This plate stands on the base of a vertical torch lifter and takes the thrust of its ball screw. z counts up from its foot, y from the centreline.

- Screw support: axis at z 43.5, on the motor side. Pilot 28 mm, reaching 14 mm into the plate; four M3 screws on a 35 mm circle, at 45 degrees. The support must be free to shift 0.15 mm every way before it is tightened.
- Seat in the base: 70.12 × 16.1 mm, 2 deep, corners R2.5. M6 screws from below at y −29, 0, 14.5 and 29, up to 9 kN each.
- Bumper: 12 mm across, M3, on the side away from the motor, at y 29, z 55.
- A 3 mm cable crosses at the foot, between y −18 and −9.
- Side covers: M4 at z 37.

At stall the screw pulls toward the motor with 1,131 N. Grit is about. Make 600 a year.

The thrust acts 43.5 mm above the foot: 1,131 × 0.0435 = 49 N m. With 0.5 mm edges the 16 mm plate bears on 15 mm, so it stays shut if the screws pull 49 / (0.015 / 6) = 20 kN. Two screws would give 18 kN, and all four give 36. Their threads begin above a plain 10 mm neck, which lets them stretch.

I mill it from 6061-T6 plate, 70 wide and 68 high, anodised black. The bore is 28.3 mm and runs right through, which gives the support its 0.15 mm all round.

The cable passes through a notch 18 wide and 10 high, centred at y −14.5. It leaves 2.2 mm to the clearance holes on either side. Its upper corners are R3.5.

The foot's corners are cut 3 mm at 45 degrees to clear the seat's radius. The M3 threads for the support are 8.5 deep, and the bumper's is 8.

The model, in build123d:

```python
"""Bearing plate."""

import math
from build123d import *

AXIS_Z = 51.5  # screw and motor axis; this and HOME_BUMPER_Z count from the base's underside, 8 below the plate's foot
EDGE = 0.5  # broken edges and lead-ins
PITCH = {3: 0.5, 4: 0.7, 6: 1}  # metric coarse threads
CLEAR = {3: 3.4, 4: 4.5, 6: 6.6}  # clearance holes
CORNERS = ((-1, -1), (1, -1), (1, 1), (-1, 1))
BASE_T = 10
PLATE_SEAT = 2
PLATE_SEAT_R = 2.5
FOOT_Z = BASE_T - PLATE_SEAT
PLATE_T, PLATE_W, PLATE_H = 16, 70, 66 + PLATE_SEAT
PLATE_CORNER = 0.8
FOOT_CORNER, FOOT_CORNER_H = PLATE_SEAT_R + 0.5, PLATE_SEAT + 0.3  # cut off the foot, to past both ends of the seat's round corners
BORE_Z = AXIS_Z - FOOT_Z  # the axis above a plate's foot
FOOT_NECK = 10
FOOT_THREAD = 22.5
NARROW_FOOT = (-29, 0, 14.5, 29)
COVER_Z = 35 + PLATE_SEAT
COVER_THREAD = 6
NOTCH_Y, NOTCH_W, NOTCH_H, NOTCH_R = -14.5, 18, 8 + PLATE_SEAT, 3.5  # cable way in the bearing plate's foot
BUMPER_THREAD = 8
BUMPER_Y = 29
HOME_BUMPER_Z = 63
FLANGE_CIRCLE = 35
FLANGE_THREAD = 8.5
PILOT_D = 28
FLANGE_SCREWS = [(i * FLANGE_CIRCLE / math.sqrt(8), j * FLANGE_CIRCLE / math.sqrt(8)) for i, j in CORNERS]
FIXED_SEAT_D = PILOT_D + 0.3  # the support has room to centre itself on the screw
DOWN = (Align.CENTER, Align.CENTER, Align.MAX)


def facing(origin, outward):
    """The place of a hole's mouth or a screw's head, in a face that looks outward."""
    return Plane(origin=origin, z_dir=outward).location


def plain_hole(d, depth):
    Cylinder(d / 2, depth, align=DOWN, mode=Mode.SUBTRACT)


def lead_in(d, size=EDGE):
    Cone(d / 2 - size, d / 2 + size, 2 * size, align=DOWN, mode=Mode.SUBTRACT)


def tapped_hole(d, depth):
    """A blind thread, drilled three pitches deeper."""
    plain_hole(d, depth)
    plain_hole(d - PITCH[d], depth + 3 * PITCH[d])


def upright_plate(thick, wide, high, foot, top_corner=PLATE_CORNER):
    """The plate with the screw holes in its foot; the origin is the middle of the foot's edge on the motor side."""
    with BuildPart() as plate:
        Box(thick, wide, high, align=(Align.MIN, Align.CENTER, Align.MIN))
        chamfer(plate.edges().filter_by(Axis.X).group_by(Axis.Z)[0], PLATE_CORNER)
        chamfer(plate.edges().filter_by(Axis.X).group_by(Axis.Z)[-1], top_corner)
        chamfer(plate.faces().filter_by(Axis.X).edges(), EDGE)
        with BuildSketch():
            with Locations(*[((1 + i) * thick / 2, j * wide / 2) for i, j in CORNERS]):
                RegularPolygon(FOOT_CORNER, 4)
        extrude(amount=FOOT_CORNER_H, mode=Mode.SUBTRACT)
        with Locations(*[facing((thick / 2, y, 0), (0, 0, -1)) for y in foot]):
            tapped_hole(6, FOOT_THREAD)
            plain_hole(CLEAR[6], FOOT_NECK)
    return plate.part


def narrow_plate(bumper_side, bumper_z, top_corner):
    """Adds the threads for the screw support's flange, the bumper and the side covers."""
    with BuildPart() as plate:
        add(upright_plate(PLATE_T, PLATE_W, PLATE_H, NARROW_FOOT, top_corner))
        with Locations(*[facing((0, y, BORE_Z + z), (-1, 0, 0)) for y, z in FLANGE_SCREWS]):
            tapped_hole(3, FLANGE_THREAD)
        with Locations(facing((PLATE_T * (bumper_side > 0), BUMPER_Y, bumper_z - FOOT_Z), (bumper_side, 0, 0))):
            tapped_hole(3, BUMPER_THREAD)
        with Locations(*[facing((PLATE_T / 2, s * PLATE_W / 2, COVER_Z), (0, s, 0)) for s in (-1, 1)]):
            tapped_hole(4, COVER_THREAD)
    return plate.part


with BuildPart() as plate:
    add(narrow_plate(1, HOME_BUMPER_Z, PLATE_CORNER))
    with Locations(facing((0, 0, BORE_Z), (-1, 0, 0)), facing((PLATE_T, 0, BORE_Z), (1, 0, 0))):
        plain_hole(FIXED_SEAT_D, PLATE_T / 2)  # for the FK8 support
        lead_in(FIXED_SEAT_D)
    with BuildSketch(Plane.YZ):
        with Locations((NOTCH_Y, 0)):
            RectangleRounded(NOTCH_W, 2 * NOTCH_H, NOTCH_R)
    extrude(amount=PLATE_T, mode=Mode.SUBTRACT)

result = plate.part
```
